- Closes the CF100 inlet of an ion pump for delivery under vacuum. The pump is emptied through a copper tube in this part, which is then pinched shut.
- Pump flange: 152 mm across, 16 clear holes for M8 on a 130.3 mm circle, and a knife edge on 115.3 mm, 0.65 mm below its face. Two leak-test grooves meet the rim opposite each other, midway between holes.
- Copper gasket: 120.45 mm outside, 2 mm thick. It needs the same knife edge on this side.
- Screws: M8 button heads, 14 mm across and 4.4 mm high; twelve are 35 mm long and four 40 mm. The far face of their nuts lies 26.1 mm below this part's seal face.
- Tube: 8 mm outside, 6 mm inside.
- Soft protective cap: 12 mm bore, pushed on round the tube and held without glue.
- Load: biting the copper takes 300 N per mm of knife edge, and this lasts through a bake at 300 °C. Add 1 bar from outside.
- We need 300 a year.

The gasket load sets the thickness. The screws pull 7.5 mm outside the knife edge, so each millimetre of edge puts 300 × 7.5 = 2250 N·mm into the plate. The blank is 13 mm thick, but a 1 mm dish above and the 1.2 mm seal recess below leave 10.8 mm. That section sees 6 × 2250 / 10.8² = 116 MPa. Hot 304L yields near 100 MPa, so I take 316LN, at about 145 MPa. A blank 10 mm thick overall would see 222 MPa.

It is turned, drilled and milled. Twelve screws sit in seats 4.5 mm deep, which lets the 35 mm screws pass right through their nuts. The four 40 mm screws bear on the top face.

A nipple 5 mm high in the centre has a brazing socket for the tube, 8.1 mm across and 4 mm deep. Its outside widens from 12.2 to 12.6 mm towards the top, so it grips the cap's 12 mm bore like a barb. Two notches in the rim lead a helium probe to the flange's grooves.

CAD program (OpenSCAD, mm):

```openscad
// Blank.

$fn = 96;
FN_LARGE = 240;
eps = 0.01;

EDGE_BREAK = 0.3;
CLEAR_8 = 8.4;
WELD_FIT = 0.1;
CF_D = 152;
CF_CIRCLE = 130.3;
CF_HOLES = 16;
CF_RECESS = 120.6;
CF_KNIFE = 115.3;
CF_TIP = 0.65;
CF_FLOOR = 1.2;
CF_FLANK = 20;
CF_SLOPE = tan(CF_FLANK);
CF_ROOT = CF_TIP + (CF_RECESS - CF_KNIFE) / 2 * CF_SLOPE;
CF_FOOT = CF_KNIFE - 2 * (CF_FLOOR - CF_TIP) * CF_SLOPE;
CF_ROOT_R = 0.5;  // the outer flank is milled in a spiral, as the lathe has no face-grooving tool
LEAK_ANGLE = -22.5;
BLANK_T = 13;
BLANK_CHAMFER = 1;
DISH_D = 108;
DISH_DEPTH = 1;
HUB_D = 20;
NOTCH_D = 8;
HEAD_SEAT_D = 14.5;
HEAD_SEAT_DEPTH = 4.5;
NIPPLE_D = 12.6;  // a barb for the red cap
NIPPLE_ROOT = 12.2;
NIPPLE_H = 5;
TUBE_D = 8;
TUBE_T = 1;
TUBE_SOCKET = 4;
CF_PLACES = [for (i = [0 : CF_HOLES - 1]) (i + 0.5) * 360 / CF_HOLES];
SUNK_PLACES = [for (i = [0 : CF_HOLES - 1]) if (i % 4 != 2) CF_PLACES[i]];  // the seal needs all 16 screws
LEAK_PLACES = [LEAK_ANGLE, LEAK_ANGLE + 180];

// The room of the gasket and its knife edge, under a seal face at z = 0.
module cf_recess() {
    root_x = CF_RECESS / 2 - CF_ROOT_R;
    root_y = -CF_ROOT + CF_ROOT_R * (CF_SLOPE + 1 / cos(CF_FLANK));
    steps = 8;
    rotate_extrude($fn = FN_LARGE)
        polygon(concat(
            [[0, eps], [0, -CF_FLOOR], [CF_FOOT / 2, -CF_FLOOR], [CF_KNIFE / 2, -CF_TIP]],
            [for (i = [0 : steps])
                let (a = -90 - CF_FLANK + i * (90 + CF_FLANK) / steps)
                [root_x + CF_ROOT_R * cos(a), root_y + CF_ROOT_R * sin(a)]],
            [[CF_RECESS / 2, eps]]
        ));
}

// The turned disc with its dish, hub and nipple.
module body() {
    top = BLANK_T + NIPPLE_H;
    break_r = NIPPLE_D / 2 - EDGE_BREAK * (NIPPLE_D - NIPPLE_ROOT) / 2 / NIPPLE_H;
    rotate_extrude($fn = FN_LARGE)
        polygon([
            [0, 0],
            [CF_D / 2, 0],
            [CF_D / 2, BLANK_T - BLANK_CHAMFER],
            [CF_D / 2 - BLANK_CHAMFER, BLANK_T],
            [DISH_D / 2, BLANK_T],
            [DISH_D / 2, BLANK_T - DISH_DEPTH],
            [HUB_D / 2, BLANK_T - DISH_DEPTH],
            [HUB_D / 2, BLANK_T],
            [NIPPLE_ROOT / 2, BLANK_T],
            [break_r, top - EDGE_BREAK],
            [NIPPLE_D / 2 - EDGE_BREAK, top],
            [0, top]
        ]);
}

difference() {
    body();
    rotate([180, 0, 0]) cf_recess();

    // tube bore and socket
    translate([0, 0, -eps])
        cylinder(r = TUBE_D / 2 - TUBE_T, h = BLANK_T + NIPPLE_H + 2 * eps);
    translate([0, 0, BLANK_T + NIPPLE_H - TUBE_SOCKET])
        cylinder(d = TUBE_D + WELD_FIT, h = TUBE_SOCKET + eps);

    // screw holes
    for (a = CF_PLACES)
        rotate([0, 0, a]) translate([CF_CIRCLE / 2, 0, -eps])
            cylinder(d = CLEAR_8, h = BLANK_T + 2 * eps);
    for (a = SUNK_PLACES)
        rotate([0, 0, a]) translate([CF_CIRCLE / 2, 0, BLANK_T - HEAD_SEAT_DEPTH])
            cylinder(d = HEAD_SEAT_D, h = HEAD_SEAT_DEPTH + eps);

    // notches lead the helium probe to the grooves
    for (a = LEAK_PLACES)
        rotate([0, 0, a]) translate([CF_D / 2, 0, -eps])
            cylinder(d = NOTCH_D, h = BLANK_T + 2 * eps);
}
```
